Closing the electronics room of a small servo is this part's job. Above the seam, height 0, sits a case of 35.4 x 15.0 mm outside and 13.2 mm wide inside, with corner posts that leave 28.1 mm between them lengthwise. A circuit board, 11.4 mm wide, rests with its underside at 0 and must not drop; pegs of the case reach 1.0 below it. At one end a rubber grommet's toe, 5.8 mm wide, hooks 1.0 below the seam behind the end wall. Four 1.6 mm screws at x ±15.8, y ±5.6, with heads 3.0 across and 1.4 high, come from underneath and clamp the whole case. A 1 mm wire must stay out (IP40, which asks nothing against dust), and 20,000 are needed a year.

The cover only clamps and closes, so it can be shallow: 2.3 mm in all, with a 1 mm floor. That leaves 1.3 mm under the board, enough for the pegs and the grommet's toe. It is moulded in PA6-GF30, stiff enough to keep the seam shut between screws at its corners.

Two lips, 0.7 mm high, stand 0.05 mm inside the case's side walls and end 0.05 mm short of its posts. They locate the cover both ways and block a straight path through the long seams. Four ledges, at x ±11.5, reach in under the board's edges and lap them by 0.7 mm.

Each screw head sits in a corner recess, 3.5 mm square and 1.0 deep, over 1.3 mm of plastic. The heads stand out by 0.4 mm; sinking them fully would leave only 0.9 mm under each. Between the corner blocks 6.2 mm stays open for the toe.

The part in FreeCAD (millimetres):

```python
"""Bottom cover. Heights count from its underside, so the seam, the brief's height 0, is at z = 2.3."""

import math
import FreeCAD as App
import Part
from FreeCAD import Vector

LENGTH = 35.4
WIDTH = 15
CORNER_R = 1.5
DRAFT = 0.5
LOW_SEAM = 2.3
WALL, FLOOR = 0.9, 1
LIP_T, LIP_H, LIP_PLAY = 0.7, 0.7, 0.05
FOOT_R, RECESS, RECESS_H = 0.9, 3.5, 1
SCREW_X, SCREW_Y, POST_R = 15.8, 5.6, 1.75
SCREW_CLEAR_D = 1.75
RIB_X = 11.5
LEDGE_Y = 5
SLOPE = math.tan(math.radians(DRAFT))
SIGNS = [(sx, sy) for sx in (-1, 1) for sy in (-1, 1)]
SCREWS = [(sx * SCREW_X, sy * SCREW_Y) for sx, sy in SIGNS]


def arc(x, y, z, r, start, end):
    circle = Part.Circle(Vector(x, y, z), Vector(0, 0, 1), r)
    return Part.ArcOfCircle(circle, math.radians(start), math.radians(end))


def join_arcs(arcs):
    """Closed wire through the arcs, with straight lines between them."""
    edges = []
    for i, a in enumerate(arcs):
        following = arcs[(i + 1) % len(arcs)]
        edges.append(a.toShape())
        edges.append(Part.LineSegment(a.EndPoint, following.StartPoint).toShape())
    return Part.Wire(edges)


def rectangle(x, y, z, half_x, half_y, r=0):
    """Rectangle around (x, y) at height z, with corners of radius r."""
    if r == 0:
        points = [Vector(x + sx * half_x, y + sy * half_y, z)
                  for sx, sy in ((1, 1), (-1, 1), (-1, -1), (1, -1), (1, 1))]
        return Part.makePolygon(points)
    dx, dy = half_x - r, half_y - r
    return join_arcs([
        arc(x + dx, y + dy, z, r, 0, 90),
        arc(x - dx, y + dy, z, r, 90, 180),
        arc(x - dx, y - dy, z, r, 180, 270),
        arc(x + dx, y - dy, z, r, 270, 360),
    ])


def slot(y, z, half_x, r):
    dx = half_x - r
    return join_arcs([arc(dx, y, z, r, -90, 90), arc(-dx, y, z, r, 90, 270)])


def extrude_drafted(x, y, z, half_x, half_y, r, amount, slope=SLOPE):
    """Extrudes a rectangle along z, with sides that lean in as they leave it (out if slope is negative)."""
    lean = abs(amount) * slope
    end_r = r - lean if r else 0
    return Part.makeLoft([
        rectangle(x, y, z, half_x, half_y, r),
        rectangle(x, y, z + amount, half_x - lean, half_y - lean, end_r),
    ], True, True)


inner_x, inner_y = LENGTH / 2 - WALL, WIDTH / 2 - WALL

cover = extrude_drafted(0, 0, LOW_SEAM, LENGTH / 2, WIDTH / 2, CORNER_R, -LOW_SEAM)
cover = cover.makeFillet(FOOT_R, [e for e in cover.Edges if e.CenterOfMass.z < 0.01])

# Corner recesses for the screw heads
for sx, sy in SIGNS:
    cover = cover.cut(extrude_drafted(sx * LENGTH / 2, sy * WIDTH / 2, 0, RECESS, RECESS, CORNER_R, RECESS_H))

# Room for the parts under the board, with ledges for its edges
depth = FLOOR - LOW_SEAM
room = extrude_drafted(0, 0, LOW_SEAM, inner_x, inner_y - LIP_PLAY - LIP_T, 0, depth)
for sx, sy in SIGNS:
    room = room.cut(extrude_drafted(sx * LENGTH / 2, sy * WIDTH / 2, LOW_SEAM,
                                    RECESS + WALL, RECESS + WALL, CORNER_R + WALL, depth, -SLOPE))
    room = room.cut(extrude_drafted(sx * RIB_X, sy * inner_y, LOW_SEAM,
                                    FLOOR / 2, inner_y - LEDGE_Y, 0, depth, -SLOPE))
cover = cover.cut(room)

# Lips that fit between the middle case's corner posts
lip_x = SCREW_X - POST_R - LIP_PLAY
lip_y = inner_y - LIP_PLAY - LIP_T / 2
lip_lean = LIP_H * math.tan(math.radians(10 * DRAFT))
for sy in (-1, 1):
    lip = Part.makeLoft([
        slot(sy * lip_y, LOW_SEAM, lip_x, LIP_T / 2),
        slot(sy * lip_y, LOW_SEAM + LIP_H, lip_x - lip_lean, LIP_T / 2 - lip_lean),
    ], True, True)
    cover = cover.fuse(lip)

for x, y in SCREWS:
    cover = cover.cut(Part.makeCone(SCREW_CLEAR_D / 2, SCREW_CLEAR_D / 2 + (LOW_SEAM - RECESS_H) * SLOPE,
                                    LOW_SEAM - RECESS_H, Vector(x, y, RECESS_H)))

result = cover.removeSplitter()
Part.show(result)
```
